An electrician pushes a 100 A fuse into this contact from the front; the outgoing cable is bolted to its other end. It stands on an insulator in a 400 V indoor switch. Datum: the middle of the insulator's top.

- The fuse's blade is 6 mm thick and 15 mm deep. It reaches from 10 mm above the middle to 12.5 mm below, and its rear edge must rest 27 mm out.
- A ring of 2.5 mm spring wire supplies the grip. Its ends press inward 37 mm out, and it crosses behind the blade 14 mm out.
- The cable lug takes an M8 bolt 30 mm below the middle, tightened to 12 Nm. The insulator ends 19 mm below the middle.
- The insulator has a lengthwise groove, 2 mm deep, 14.7 mm wide at the top and 10.7 mm at its floor, and an M5 hole 6 mm above the middle.
- Current density: 3.5 A/mm² at most.
- Yearly need: 12,000.

Fuse contact and cable terminal are one strip of tinned copper ETP, 2 mm thick, so nothing between them can work loose. At 12,000 a year a progressive die forms it.

The terminal tab is 20 mm wide and carries 100 A / (20 x 2) = 2.5 A/mm² on its way to the lug. The M5 hole lies on the other side of the clip's middle, away from that path. The M8 bolt has a 9 mm hole beyond the insulator's edge, where a nut can reach it from behind.

Two leaves, 20 mm wide, are formed 5 mm apart, so the 6 mm blade always spreads them. Their tips turn out by 25° to catch it. Copper alone would lose its grip, so the leaves are pierced in their shoulders for the wire ring and coined outside to seat its ends.

One tab is lanced inward from each leaf, with its top at 27 mm, and the fuse rests on both.

A rib embossed in the floor fits the groove and takes the 12 Nm, so the clip does not turn about its single screw.

CAD program (build123d, mm):

```python
"""Fuse clip."""

from math import atan2, cos, degrees, radians, sin, tan
from build123d import *

M5_HOLE = 5.5
M8_HOLE = 9
STUD_Y = 6
KEY_W, KEY_H, KEY_CORNER = 10.5, 2, 1.5  # a rib under each contact keys it in the insulator's groove
COPPER_T, COPPER_BEND = 2, 2
CONTACT_W, CONTACT_H, WALL_H, SHOULDER_ANGLE = 28, 47, 9, 35
LEAF_W, LEAF_CORNER, LIP_H = 20, 4, 42
FLARE_L, FLARE_ANGLE = 6, 25  # a wider mouth, to catch a blade that comes 1.5 aside
CLIP_GAP = 5  # as formed for 6 mm blades; the ring closes an empty clip to 4.2
STOP_H, STOP_W, STOP_L, STOP_Y = 27, 4, 5, 4.5  # tabs lanced from the leaves, on which the fuse's blade seats
TAB_W, TAB_HOLE_Y = 20, 30  # pad for an M8 cable lug
CLIP_TAB_CORNER = 6
CLIP_NOSE = 15
CLIP_KEY = (-17, 11.5)
RING_HOLE, RING_HOLE_AT = 5, 7
RING_SEAT, RING_SEAT_HOLE = 4, 2  # coined seats for the ring's ends
BLADE_W = 20
HINGE_SLEEVE = 8
PRESS_H = CONTACT_H - BLADE_W / 2
PLAY = 0.2


def polar(radius, angle):
    return Vector(radius * cos(radians(angle)), radius * sin(radians(angle)))


def heading(way):
    return degrees(atan2(way.Y, way.X))


def turn_at(before, corner, after):
    return (heading(after - corner) - heading(corner - before) + 180) % 360 - 180


UP = (Align.CENTER, Align.CENTER, Align.MIN)


def folded(half, thickness, radius):
    """The section of a symmetric folded strip, from the corners of one half of its middle line."""
    line = [Vector(-p.X, p.Y) for p in reversed(half)] + half
    ways = [heading(b - a) for a, b in zip(line, line[1:])]
    turns = [0, *map(turn_at, line, line[1:], line[2:]), 0]
    mitres = [polar(thickness / 2 / cos(radians(turn / 2)), way + turn / 2 + 90) for way, turn in zip(ways[:1] + ways, turns)]
    with BuildSketch() as section:
        Polygon(*[p - m for p, m in zip(line, mitres)], *[p + m for p, m in zip(line, mitres)][::-1], align=None)
        for corner, mitre, turn in zip(line[1:-1], mitres[1:], turns[1:]):
            inward = mitre if turn > 0 else -mitre
            fillet(section.vertices().sort_by_distance(corner + inward)[0], radius)
            fillet(section.vertices().sort_by_distance(corner - inward)[0], radius + thickness)
    return section.sketch


def leaf_line(gap, flared):
    """Corners of a leaf's middle line: floor, wall, shoulder, tip."""
    wall, leaf = (CONTACT_W - COPPER_T) / 2, (gap + COPPER_T) / 2
    neck = WALL_H + (wall - leaf) / tan(radians(SHOULDER_ANGLE))
    lip = Vector(leaf, LIP_H)
    tip = [lip, lip + polar(FLARE_L, 90 - FLARE_ANGLE)] if flared else [Vector(leaf, CONTACT_H)]
    return [Vector(wall, COPPER_T / 2), Vector(wall, WALL_H), Vector(leaf, neck), *tip]


def leaves(gap, flared=True, stops=False):
    """Two leaves on their floor: flared and pierced for a ring spring, or straight for the hinge sleeve."""
    line = leaf_line(gap, flared)
    with BuildPart() as pair:
        with BuildSketch(Plane.XZ):
            add(folded(line, COPPER_T, COPPER_BEND))
        extrude(amount=LEAF_W / 2, both=True)
        fillet(pair.edges().filter_by(lambda e: abs(e.length - COPPER_T) < 0.01).group_by(Axis.Z)[-1], LEAF_CORNER)
        if flared:
            eye = line[1] + polar(RING_HOLE_AT, 90 + SHOULDER_ANGLE)
            with Locations(*[Location((s * eye.X, 0, eye.Y), (0, s * (90 - SHOULDER_ANGLE), 0)) for s in (-1, 1)]):
                Cylinder(RING_HOLE / 2, 2 * COPPER_T, mode=Mode.SUBTRACT)
            with Locations(*[Location((s * (gap / 2 + COPPER_T), 0, PRESS_H), (0, s * 90, 0)) for s in (-1, 1)]):
                CounterSinkHole(RING_SEAT_HOLE / 2, RING_SEAT / 2, COPPER_T, 90)
        else:
            with Locations(Location((0, 0, PRESS_H), (0, 90, 0))):
                Hole((HINGE_SLEEVE + PLAY) / 2)
        if stops:
            with PolarLocations(0, 2), Locations((line[2].X, STOP_Y, STOP_H - COPPER_T / 2)):
                Box(COPPER_T, STOP_W, STOP_L, align=UP, mode=Mode.SUBTRACT)
                with Locations((COPPER_T / 2, 0)):
                    Box(STOP_L + COPPER_T / 2, STOP_W, COPPER_T, align=(Align.MAX, Align.CENTER, Align.CENTER))
    return pair.part


def key_rib(low, high):
    with BuildPart() as rib:
        with BuildSketch():
            with Locations((0, (low + high) / 2)):
                RectangleRounded(KEY_W + 2 * KEY_H, high - low + 2 * KEY_H, KEY_CORNER + KEY_H)
        extrude(amount=-KEY_H, taper=45)
    return rib.part


def contact(floor, key, *pairs):
    """A floor with its leaves, its embossed rib and the hole for the contact screw."""
    with BuildPart() as body:
        extrude(floor, COPPER_T)
        add(pairs)
        add(key_rib(*key))
        add(Pos(0, 0, COPPER_T) * key_rib(*key), mode=Mode.SUBTRACT)
        with Locations((0, STUD_Y)):
            Hole(M5_HOLE / 2, KEY_H + COPPER_T)
    return body.part


with BuildSketch() as floor:
    with Locations((0, CLIP_NOSE)):
        RectangleRounded(TAB_W, CLIP_NOSE + TAB_HOLE_Y + TAB_W / 2, CLIP_TAB_CORNER, align=(Align.CENTER, Align.MAX))
    with Locations((0, -TAB_HOLE_Y)):
        Circle(M8_HOLE / 2, mode=Mode.SUBTRACT)

result = contact(floor.sketch, CLIP_KEY, leaves(CLIP_GAP, stops=True))
```
